Site cables rise through a rectangular well in a generator set's flat fuel tank. The tank has cross baffles every 500 mm, and one of them meets the well. This part is that baffle.

- Fill the tank's 520 mm inside height from the right wall, 1,140 mm right of the centreline, to the well's flat side, 410 mm left of it. The 430 mm beyond the well stays open.
- Brace the tank's 5 mm bottom. It is held from below only 500 mm before and 500 mm behind this place, by tubes 25 mm wide.
- Overfilled, the tank presses on its bottom with 7.5 kPa.
- Check the surge of fuel when the tank is moved part full, yet let fuel and vapour through.
- Clear the bend where the right wall meets the top, 6.5 mm in radius inside, and the welds in the corners.
- Always in diesel; 300 a year.

Without a baffle here, the tank's bottom would span 975 mm between its supports: 6 x (0.0075 x 975² / 12) / 5² = 143 MPa. A plate on edge halves the span and brings this down to about 36 MPa.

The plate is 1,550 x 520 mm, cut from 5 mm S235 and welded to the bottom and top. Standing 520 mm high, it is a deep beam from the side wall to the well. Even if a hole lay at midspan, the overfilled tank would stress it to only about 6 MPa.

Two 240 mm holes at half height let fuel through. They open 11% of the plate, so the rest still holds back a surge. All four corners are cut off by 60 mm, which clears the bend and the corner welds and leaves small ways for fuel along the floor and vapour under the top.

The part is flat, so laser cutting finishes it. It needs no coating in diesel, only oil until the tank is closed.

The model, in FreeCAD:

```python
"""Well baffle."""

import FreeCAD as App
import Part
from FreeCAD import Vector

TUBE = 25
BASIN_T, DECK_T, DECK_Z = 5, 5, 615
INNER_Y = 1145
INNER_T = 5
INNER_Z = 2 * TUBE + BASIN_T
INNER_TOP = DECK_Z - DECK_T - TUBE
INNER_H = INNER_TOP - INNER_Z
BAFFLE_T = 5
WELL_AT = (2130, 560)
WELL_SIZE = (400, 300)
FRONT = Vector(1, 0, 0)


def spread(count, pitch, middle=0):
    return [middle + pitch * (k - (count - 1) / 2) for k in range(count)]


left = WELL_AT[1] - WELL_SIZE[1] / 2

right, high = INNER_T - INNER_Y, INNER_H - 2 * INNER_T
corners = [(left - 60, 0), (left, 60), (left, high - 60), (left - 60, high), (right + 60, high), (right, high - 60), (right, 60), (right + 60, 0)]
points = [Vector(-BAFFLE_T / 2, y, z) for y, z in corners]
baffle = Part.Face(Part.makePolygon(points + points[:1])).extrude(FRONT * BAFFLE_T)
for y in spread(3, 720):
    if y < left:
        baffle = baffle.cut(Part.makeCylinder(240 / 2, 2 * BAFFLE_T, Vector(-BAFFLE_T, y, high / 2), FRONT))

result = baffle
Part.show(result)
```
